- Two of these hold a glass slide on a microscope's moving sample plate: 400 a year.
- Datum: the fixing screw's axis on the plate's flat top, z = 0.
- Plate: an M3 thread, 6 mm long, for an M3 x 8 cap screw.
- Slide: 75 x 25 x 1 mm, lying on the same surface. Its near edge is 7 mm in front of the screw and its centre line 19.4 mm.
- Press near that centre line with about 1 N. Much more makes the slide hard to push; much less lets it creep. A bare coverslip should also be held.
- Slides are pushed in lengthwise, from either end, with one hand and without lifting the clip.
- The screw must be reachable with a hexagon key while the clip is in place.
- Clean, dry rooms; the slide may stay under the clip for weeks.

One newton from a short plastic arm needs a long spring path, or a small error in height changes the force a lot. So the strip, 2.5 x 6.5 mm, leaves the pad backward, turns over in an arch of 8.3 mm radius and comes down at 41° to a toe 21 mm in front of the screw.

The toe is drawn touching the empty plate, so a slide lifts it by 1 mm. I estimate 1.1 N for that, and 0.2 N on a coverslip. The bending stress at the back of the arch is 1.1 x 31 / 6.8 = 5 MPa, low enough for PLA under lasting load.

The clip is printed solid on its side, so the beads follow the spring instead of being pulled apart.

Ramps of 30° on both sides of the toe leave a 2 mm flat and let the slide's end ride under. The pad is 3 mm thick, and the arch leaves room for a ball-end key to reach the screw.

The model, in CadQuery:

```python
"""Clip. An arched spring, as printed: its toe lies unstrained on the empty plate, and the slide lifts it by the preload. A ball-end key reaches the screw under the arch."""

from math import cos, pi, radians, sin
import cadquery as cq

M3_CLEAR = 3.4
CLIP_T, CLIP_W, CLIP_R, CLIP_SLOPE, CLIP_PAD, CLIP_PRELOAD = 2.5, 6.5, 8.3, 41, 3, 1
SLIDE = (75, 25, 1)  # ISO 8037 slide

slope, toe, sole = radians(CLIP_SLOPE), 2, SLIDE[2] - CLIP_PRELOAD
arm = (CLIP_R * (1 + cos(slope)) - toe * (1 - cos(slope)) - sole) / sin(slope)

part = (
    cq.Workplane("YZ")
    .moveTo(-2, CLIP_T / 2)
    .threePointArc(
        (-2, CLIP_T / 2 + 2 * CLIP_R),
        (-2 + CLIP_R * sin(slope), CLIP_T / 2 + CLIP_R * (1 + cos(slope))),
    )
    .polarLine(arm, -CLIP_SLOPE)
    .tangentArcPoint((2 * toe * sin(slope), 0))
    .polarLine(1, CLIP_SLOPE)
    .offset2D(CLIP_T / 2)
    .extrude(CLIP_W / 2, both=True)
)

for s in (-1, 1):  # 30 degree ramps, under which the slide is pushed in from either side
    ramp = (
        cq.Workplane("XZ", origin=(0, 30, 0))
        .polyline([(s, sole), (s * (1 + 3 * cos(pi / 6)), sole + 1.5), (s * CLIP_W, sole - 1)])
        .close()
        .extrude(20)
    )
    part = part.cut(ramp)

pad = cq.Workplane("XY", origin=(0, -0.1, 0)).rect(CLIP_W, 6.2).extrude(CLIP_PAD)
screw = cq.Workplane("XY").circle(M3_CLEAR / 2).extrude(CLIP_PAD)

result = part.union(pad).cut(screw)
```
